Please design the sliding leg for the second valve's loop. All distances are from the valve casing's axis.

The leg runs in a fixed sleeve of 12.6 mm bore, which begins on the casing's 19.5 mm round wall and ends at 20.5 mm. Beyond that the leg is soldered into the slide's ferrule, also 12.6 mm inside, where the crook's end stands at 22.7 mm. The air bore is 11.7 mm throughout.

The slide is played pushed home and comes out only for cleaning. Nothing but its fit holds it, and it must seal 0.2 bar of wet breath. It must not touch the casing when home. There are two to a trumpet: 6,000 a year.

Engagement is the difficulty here. A square-ended leg would have to stop short of the casing's crown and would have only about 10.5 mm in the sleeve all round. I hollow the end to a 20 mm cylinder, so it follows the casing with 0.25 mm to spare. The engaged length is then 10.5 mm at top and bottom and 12.7 mm at the sides.

The tube is drawn C260 brass, sawn, hollowed and lapped to 12.56 mm. The 0.04 mm left in the sleeve holds a film of grease, which both seals and grips. With an 11.7 mm bore the wall is 0.43 mm.

The other end reaches 22.5 mm, 2 mm into the ferrule, for soft solder. It is short for a slide leg, so seal and grip need a test.

The part in OpenSCAD (millimetres):

```openscad
// Second inner tube. Coped like its outer tube, so that it goes in all the way to the casing.

$fn = 96;

TUBE = 12.5;
WALL = 0.4;
BORE = TUBE - 2 * WALL;
SOCKET = 12.6;
INNER = SOCKET - 0.04;  // inner tubes, lapped; a film of grease seals them and keeps a slide where it is set
CASING = 19.5;
END_PLAY = 0.5;  // added to the hollow's diameter, so half of it is left between the leg's end and the casing
SECOND_SEAM = 20.5;
SECOND_LAP = 2;

// The hollow that fits a piece to a tube.
module cope(d) {
    rotate([90, 0, 0])
        cylinder(d = d, h = 30, center = true);
}

module tube() {
    difference() {
        linear_extrude(SECOND_SEAM + SECOND_LAP)
            difference() {
                circle(d = INNER);
                circle(d = BORE);
            }
        cope(CASING + END_PLAY);
    }
}

tube();
```
